First-stage wheel of the gearing in a conveyor's drum motor. The rotor's pinion drives it, and it turns a countershaft. Distances are from the spacer against which it sits.

- Countershaft: 8.005 mm, with a 2 mm wide key standing 0.8 mm proud from 0.5 to 10.5 mm. A circlip closes the seat at 12 mm.
- Rotor pinion: 11 teeth, normal module 0.6, right-hand helix of 12.84°, profile shift +0.4, from 1.5 to 12.5 mm. The axes are 20 mm apart.
- Ratio 54:11. The wheel makes 566 rpm, in either direction.
- Tooth force 122 N running and 305 N at a cold start.
- The gear housing's face is at 0.5 mm, with a 19 mm opening round the shaft. Another casting starts at 15.5 mm.
- The shell turns past 18.5 mm from the wheel's axis.
- ISO VG 68 oil, no access for repair.
- 4,000 a year.

The wheel has to fit under the shell and still give 54:11. With 54 teeth of module 0.6 it is 33.95 mm across, which leaves 1.5 mm to the shell. The pinion's teeth are shifted out by 0.4, so these are shifted in by the same amount and the axes stay 20 mm apart. The helix is left-hand, to match.

The teeth are 10 mm wide, 0.5 mm less than the pinion at each end, so small errors in position do not shorten the contact.

A 14 mm hub, 2 mm long, reaches through the housing's opening to the spacer. It holds the toothed disc 1.5 mm clear of the housing and brings the bore to the full 12 mm between spacer and circlip.

It is turned and hobbed in 16MnCr5, then case-hardened, for wear-resistant flanks over a tough core. The bore is ground afterwards to 7.985 mm, a light press fit that centres the teeth. The keyway runs right through, so it can be broached.

The part in CadQuery (millimetres):

```python
"""Input wheel. z = 0 is the toothed disc's face on the hub side, 2 mm from the spacer; z runs away from the spacer."""

from math import acos, atan, cos, degrees, hypot, pi, radians, sin, tan
import cadquery as cq

OFFSET, SHIFT, TOPPING, BACKLASH = 20, 0.4, 0.1, 0.04
FAST_M, ROTOR_TEETH, WHEEL_TEETH = 0.6, 11, 54
HELIX = degrees(acos(FAST_M * (ROTOR_TEETH + WHEEL_TEETH) / (2 * OFFSET)))
PINION_BEARING = (8, 19, 6)
WHEEL_FACE, WHEEL_HUB_D, WHEEL_HUB_L, WHEEL_GRIP = 10, 14, 2, 0.02
WHEEL_HUB_FILLET = 0.8
WHEEL_KEY = (2, 10)
WHEEL_KEY_HUB = 1
PINION_SEAT_D = PINION_BEARING[0] + 0.005


def polar(r, angle):
    return r * cos(radians(angle)), r * sin(radians(angle))


def pitch_d(module, teeth, helix=0):
    return module * teeth / cos(radians(helix))


def tip_d(module, teeth, shift, helix=0):
    return pitch_d(module, teeth, helix) + 2 * module * (1 + shift - TOPPING * (teeth < 17))


def flanks(module, teeth, shift, helix=0, backlash=BACKLASH):
    """Rising and falling 20 degree involute flank of each tooth, as points; the first tooth is on +x."""
    pitch_r, tip = pitch_d(module, teeth, helix) / 2, tip_d(module, teeth, shift, helix) / 2
    root = pitch_r + module * (shift - 1.25)
    pressure = atan(tan(radians(20)) / cos(radians(helix)))
    base = pitch_r * cos(pressure)
    at_base = (pi / 2 + 2 * shift * tan(radians(20))) / teeth - backlash / (2 * pitch_r) + tan(pressure) - pressure
    radii = [root + (tip - root) * i / 5 for i in range(6)]
    roll = [acos(min(1, base / r)) for r in radii]
    half = [(r, degrees(at_base - tan(a) + a)) for r, a in zip(radii, roll)]
    return [flank for k in range(teeth) for flank in ([polar(r, 360 * k / teeth - a) for r, a in half],
                                                      [polar(r, 360 * k / teeth + a) for r, a in half[::-1]])]


def gear_outline(sides):
    """Closed outline of the flanks, joined by arcs about the gear's centre."""
    outline = cq.Workplane("XY").moveTo(*sides[0][0])
    for flank, following in zip(sides, sides[1:] + sides[:1]):
        start, end = flank[-1], following[0]
        x, y = start[0] + end[0], start[1] + end[1]
        scale = hypot(*start) / hypot(x, y)
        outline = (
            outline.spline(flank[1:], includeCurrent=True)
            .threePointArc((x * scale, y * scale), end)
        )
    return outline.close()


def helical(teeth, shift, helix, width):
    """First-stage teeth from z = 0, with a tooth on +x at half their width."""
    twist = degrees(2 * width * tan(radians(helix)) / pitch_d(FAST_M, teeth, helix))
    return (
        gear_outline(flanks(FAST_M, teeth, shift, helix))
        .twistExtrude(width, twist)
        .rotate((0, 0, 0), (0, 0, 1), -twist / 2)
    )


WHEEL_BORE = PINION_SEAT_D - WHEEL_GRIP

teeth = helical(WHEEL_TEETH, -SHIFT, -HELIX, WHEEL_FACE).rotate((0, 0, 0), (0, 0, 1), 180 / WHEEL_TEETH)

hub = (
    cq.Workplane("XZ")
    .moveTo(0, -WHEEL_HUB_L)
    .lineTo(WHEEL_HUB_D / 2, -WHEEL_HUB_L)
    .lineTo(WHEEL_HUB_D / 2, -WHEEL_HUB_FILLET)
    .tangentArcPoint((WHEEL_HUB_D / 2 + WHEEL_HUB_FILLET, 0), relative=False)
    .lineTo(WHEEL_HUB_D / 2 + 1, 0)
    .lineTo(WHEEL_HUB_D / 2 + 1, 1)
    .lineTo(0, 1)
    .close()
    .revolve(360, (0, 0, 0), (0, 1, 0))
)

bore = (
    cq.Workplane("XZ")
    .polyline([
        (0, -WHEEL_HUB_L),
        (WHEEL_BORE / 2 + 0.3, -WHEEL_HUB_L),
        (WHEEL_BORE / 2, 0.3 - WHEEL_HUB_L),
        (WHEEL_BORE / 2, WHEEL_FACE),
        (0, WHEEL_FACE),
    ])
    .close()
    .revolve(360, (0, 0, 0), (0, 1, 0))
)

keyway = cq.Workplane("XY").box(
    PINION_BEARING[0] / 2 + WHEEL_KEY_HUB, WHEEL_KEY[0], 2 * WHEEL_FACE, centered=(False, True, True)
)

result = teeth.union(hub).cut(bore).cut(keyway)
```
